Body of a small electric gripper, 36 mm thick at most; 1,000 a year; dry air to 55 °C. In mm: x along the finger guide from its middle, y back from its seat, z from mid-thickness.

- Guide, y 0: M2.5 at x 0, ±31, z ±12.7; 3 mm dowels at x ±20, z −13.
- Screw, y 14.5: 15 mm bearing, its 17 mm flange from x −29.1; 11 mm bearing from x 20.3. Its 14 mm nuts enter from −x; the right one stops at x 19. The nuts move the jaws by forks, 16 wide in z, that reach in through y 0 as far as y 19, between x ±3 and ±17; a 1 mm sensor lead follows one fork and runs on to the circuit boards. Needs greasing.
- Bearing retainer, x −29: M2 at (y 19.85, z 9.27), (9.15, −9.27).
- Motor 28 × 28 × 45, y 42.4 ± 0.8, x −19 to 26; circuit boards, 27.2 high, from there to x −40. Its plate, x 26: M2.5 at (20, ±11.3), (60.4, 0). Belt beyond; the screw's pulley is clamped at x 30.75.
- End plates, x ±40: M2.5 at y 3.5, 61.5, z ±13.
- Robot, rear: M4 on 60 × 18, entering 6; 3 mm pins 24 apart. Below: M4 on 24 × 50; pins 50 apart.

A stalled jaw pushes 190 N.

The bearings must line up and the motor needs a deep room, so I mill the body from one 6061 block, 80 × 65 × 32 mm, and anodise it with the seats masked. At 1,000 a year that avoids a casting tool.

The motor's tunnel runs right through in x. It is 28.8 mm high, which leaves walls of 1.6 mm above and below. At the robot's screws the rear wall is 6.7 mm thick, because they enter 6 mm.

Both bearing seats are cut from the −x end, in line. The 15 mm bore also lets the 14 mm nuts pass. The nuts run in a chamber 38 mm long, and a spot face at its end, x 19, stops the right one.

The belt has an open bay from x 26 outward, so belt and motor come out at one end. A 3.4 mm hole in the front wall lets a key reach the pulley on the screw. An oval window, 30 × 12 mm, opens over the screw for grease; its cover lies flush in a 2 mm recess.

The part in FreeCAD (millimetres):

```python
"""Housing."""

import math
import FreeCAD as App
import Part
from FreeCAD import Vector

WIDTH, LENGTH, THICK = 84, 65, 32
MID = THICK / 2
SHEET = 2  # side plates and cover
END = WIDTH / 2 - SHEET  # the housing's end faces
EDGE = 0.3  # broken edges and lead-ins
SIDE_SCREWS = [(y, z) for y in (3.5, LENGTH - 3.5) for z in (3 - MID, MID - 3)]
SCREW_Y = 14.5  # the lead screw's axis
COVER_X, COVER_PITCH, COVER_W, COVER_PLAY = -4.5, 42, 16.5, 0.2
COVER_SCREWS = [(COVER_X + s * COVER_PITCH / 2, SCREW_Y) for s in (-1, 1)]
WINDOW_L, WINDOW_W = 30, 12  # for greasing the screw
TUNNEL_FRONT, TUNNEL_REAR, TUNNEL_H, TUNNEL_R = 24, 58.3, 28.8, 5.2  # the motor's room, with its travel for tensioning
CHAMBER_L, CHAMBER_H, CHAMBER_R = 38, 18, 3.5  # the nuts' room
STOP_FACE = 14.5  # spot face on which the right nut stops
BELT_FLOOR, BELT_FRONT = 26, 4.5  # belt bay, a wall of 1 beyond the cover's recess
EAR_BAY_W, EAR_BAY_REAR, EAR_BAY_R = 9, 63.4, 3.2  # room for the motor plate's rear ear
BAY_FLOOR, BAY_FRONT, BAY_H, BAY_R = -29, 5, 24.6, 6  # board bay
KEY_HOLE = 3.4  # a hexagon key reaches the large pulley through the front wall
MOUNT_THREAD, MOUNT_DEEP, MOUNT_PIN = 4, 7, 3  # mounting faces: the user's screws enter 6 at most
REAR_MOUNTS = [(x, z) for x in (-30, 30) for z in (-9, 9)]
REAR_PINS = [(-12, 0), (12, 0)]
UNDER_ROWS = (11.5, 61.5)
UNDER_MOUNTS = [(x, y) for y in UNDER_ROWS for x in (-12, 12)]
UNDER_PINS = [(0, y) for y in UNDER_ROWS]
PITCH = {2: 0.4, 2.5: 0.45, 3: 0.5, 4: 0.7}
POINT = math.tan(math.radians(31))  # a 118 degree drill's point, by its radius
TAP_DEEP = 4.7  # blind threads that take 4 mm of screw
RAIL_ROW = 12.7
RAIL_SCREWS = [(x, z) for z in (-RAIL_ROW, RAIL_ROW) for x in (-31, 0, 31)]
RAIL_TAP = 5.4
RAIL_DOWEL = 3
RAIL_DOWEL_IN = 4.5
RAIL_DOWELS = [(-20, -13), (20, -13)]
FIXED_D = 15
FIXED_FLANGE_T = 1.2
FLOAT_D = 11
FLANGE_SEAT, FLANGE_PINCH = 17.4, 0.1  # the flange stands proud of its seat, and the retainer is sprung over it
RETAINER_ARM = 10.7
RETAINER_TURN = 60
RETAINER_SCREWS = [(SCREW_Y + s * RETAINER_ARM * math.cos(math.radians(RETAINER_TURN)), s * RETAINER_ARM * math.sin(math.radians(RETAINER_TURN))) for s in (-1, 1)]
PLATE_SCREWS = [(20, -11.3), (20, 11.3), (60.4, 0)]
PULLEY_X = 28.5
PULLEY_HUB_L = 4.5
GRUB_X = PULLEY_X + PULLEY_HUB_L / 2
X, Y, Z = Vector(1, 0, 0), Vector(0, 1, 0), Vector(0, 0, 1)


def on_x(x, spots):
    return [Vector(x, y, z) for y, z in spots]


def on_y(y, spots):
    return [Vector(x, y, z) for x, z in spots]


def on_z(z, spots):
    return [Vector(x, y, z) for x, y in spots]


def facing(point, way):
    """The place whose +z points that way."""
    return App.Placement(point, App.Rotation(Z, way))


def turned(*profile):
    """A solid of revolution about z, from (radius, z) corners."""
    points = [Vector(r, 0, z) for r, z in profile]
    face = Part.Face(Part.makePolygon(points + points[:1]))
    return face.revolve(Vector(0, 0, 0), Z, 360)


def holes(points, way, *steps):
    """The cutters for a hole at each point of a face that looks that way; steps are (diameter, depth) corners."""
    corners = [(0, 0), *((d / 2, -deep) for d, deep in steps)]
    cutter = turned(*corners, *([(0, corners[-1][1])] if corners[-1][0] else []))
    return [cutter.transformed(facing(p, way).toMatrix()) for p in points]


def plain(d, deep):
    return (d, 0), (d, deep)


def tap_drill(d, deep):
    """Diameter and depth of the hole under a blind thread."""
    return d - PITCH[d], deep + 2 * PITCH[d]


def tapped(d, deep):
    core, floor = tap_drill(d, deep)
    return (d, 0), (d, deep), (core, deep), (core, floor), (0, floor + core / 2 * POINT)


def ream_drill(d, deep):
    """Diameter and depth of the hole under a blind reamed one."""
    return round(d) - 0.2, deep + 0.6


def reamed(d, deep, blind=True):
    core, floor = ream_drill(d, deep)
    return (d + 2 * EDGE, 0), (d, EDGE), (d, deep), *([(core, deep), (core, floor), (0, floor + core / 2 * POINT)] if blind else [])


def room(x0, x1, y0, y1, height, r, along):
    """A box centred in height, with its edges along one axis rounded."""
    box = Part.makeBox(x1 - x0, y1 - y0, height, Vector(x0, y0, -height / 2))
    return box.makeFillet(r, [e for e in box.Edges if abs(e.Curve.Direction.dot(along)) > 0.9])


def belt_bay():
    """The round front of the belt bay, running into the tunnel."""
    r = TUNNEL_H / 2
    centre, rear = BELT_FRONT + r, TUNNEL_FRONT + 2 * TUNNEL_R
    low, high = Vector(BELT_FLOOR, centre, -r), Vector(BELT_FLOOR, centre, r)
    arc = Part.Arc(low, Vector(BELT_FLOOR, BELT_FRONT, 0), high).toShape()
    sides = Part.makePolygon([high, Vector(BELT_FLOOR, rear, r), Vector(BELT_FLOOR, rear, -r), low])
    return Part.Face(Part.Wire([arc, *sides.Edges])).extrude(X * (END - BELT_FLOOR))


def slot(pitch, width, deep):
    """A slot around the cover's centre, down from the top face."""
    r = width / 2
    x0, x1 = COVER_X - pitch / 2, COVER_X + pitch / 2
    a, b = Vector(x0, SCREW_Y - r, MID), Vector(x1, SCREW_Y - r, MID)
    c, d = Vector(x1, SCREW_Y + r, MID), Vector(x0, SCREW_Y + r, MID)
    wire = Part.Wire([
        Part.LineSegment(a, b).toShape(),
        Part.Arc(b, Vector(x1 + r, SCREW_Y, MID), c).toShape(),
        Part.LineSegment(c, d).toShape(),
        Part.Arc(d, Vector(x0 - r, SCREW_Y, MID), a).toShape(),
    ])
    return Part.Face(wire).extrude(Vector(0, 0, -deep))


housing = Part.makeBox(2 * END, LENGTH, THICK, Vector(-END, 0, -MID))
housing = housing.makeChamfer(EDGE, housing.Edges)
for space in (
    room(-END, END, TUNNEL_FRONT, TUNNEL_REAR, TUNNEL_H, TUNNEL_R, X),
    belt_bay(),
    room(BELT_FLOOR, END, TUNNEL_REAR - EAR_BAY_W, EAR_BAY_REAR, EAR_BAY_W, EAR_BAY_R, X),
    room(-END, BAY_FLOOR, BAY_FRONT, TUNNEL_FRONT + 2 * BAY_R, BAY_H, BAY_R, X),
    room(-CHAMBER_L / 2, CHAMBER_L / 2, 0, TUNNEL_FRONT + TUNNEL_R, CHAMBER_H, CHAMBER_R, Y),
    slot(COVER_PITCH, COVER_W + 2 * COVER_PLAY, SHEET),
    slot(WINDOW_L - WINDOW_W, WINDOW_W, MID),
):
    housing = housing.cut(space)
housing = housing.removeSplitter()
# Bearing seats, 15 H7 and 11 H7, bored in line
seat = FIXED_FLANGE_T - FLANGE_PINCH
housing = housing.cut(holes([Vector(BAY_FLOOR, SCREW_Y, 0)], -X, *plain(FLANGE_SEAT, seat), (FIXED_D + 2 * EDGE, seat), (FIXED_D, seat + EDGE), (FIXED_D, -BAY_FLOOR)))
housing = housing.cut(holes([Vector(CHAMBER_L / 2, SCREW_Y, 0)], -X, *reamed(FLOAT_D, BELT_FLOOR - CHAMBER_L / 2, blind=False)))
housing = housing.cut(holes([Vector(CHAMBER_L / 2 - CHAMBER_R, SCREW_Y, 0)], -X, *plain(STOP_FACE, CHAMBER_R)))
for side in (-1, 1):
    housing = housing.cut(holes(on_x(side * END, SIDE_SCREWS), X * side, *tapped(2.5, TAP_DEEP)))
housing = housing.cut(holes(on_x(BAY_FLOOR, RETAINER_SCREWS), -X, *tapped(2, TAP_DEEP)))
housing = housing.cut(holes(on_x(BELT_FLOOR, PLATE_SCREWS), X, *tapped(2.5, TAP_DEEP + 1)))
housing = housing.cut(holes(on_y(0, RAIL_SCREWS), -Y, *tapped(2.5, RAIL_TAP)))
housing = housing.cut(holes(on_y(0, RAIL_DOWELS), -Y, *reamed(RAIL_DOWEL, RAIL_DOWEL_IN)))
housing = housing.cut(holes([Vector(GRUB_X, 0, 0)], -Y, *plain(KEY_HOLE, SCREW_Y)))
# The cover's blind thread lies over the bearing, so its drill is flat
core, floor = tap_drill(3, TAP_DEEP)
housing = housing.cut(holes(on_z(MID - SHEET, COVER_SCREWS[:1]), Z, *plain(3, TAP_DEEP), (core, TAP_DEEP), (core, floor)))
housing = housing.cut(holes(on_z(MID - SHEET, COVER_SCREWS[1:]), Z, *plain(3, MID / 2)))
housing = housing.cut(holes(on_y(LENGTH, REAR_MOUNTS), Y, *plain(MOUNT_THREAD, MOUNT_DEEP + TUNNEL_R)))
housing = housing.cut(holes(on_y(LENGTH, REAR_PINS), Y, *reamed(MOUNT_PIN, MOUNT_DEEP, blind=False)))
housing = housing.cut(holes(on_z(-MID, UNDER_MOUNTS), -Z, *tapped(MOUNT_THREAD, MOUNT_DEEP)))
housing = housing.cut(holes(on_z(-MID, UNDER_PINS), -Z, *reamed(MOUNT_PIN, MOUNT_DEEP)))

result = housing.removeSplitter()
Part.show(result)
```
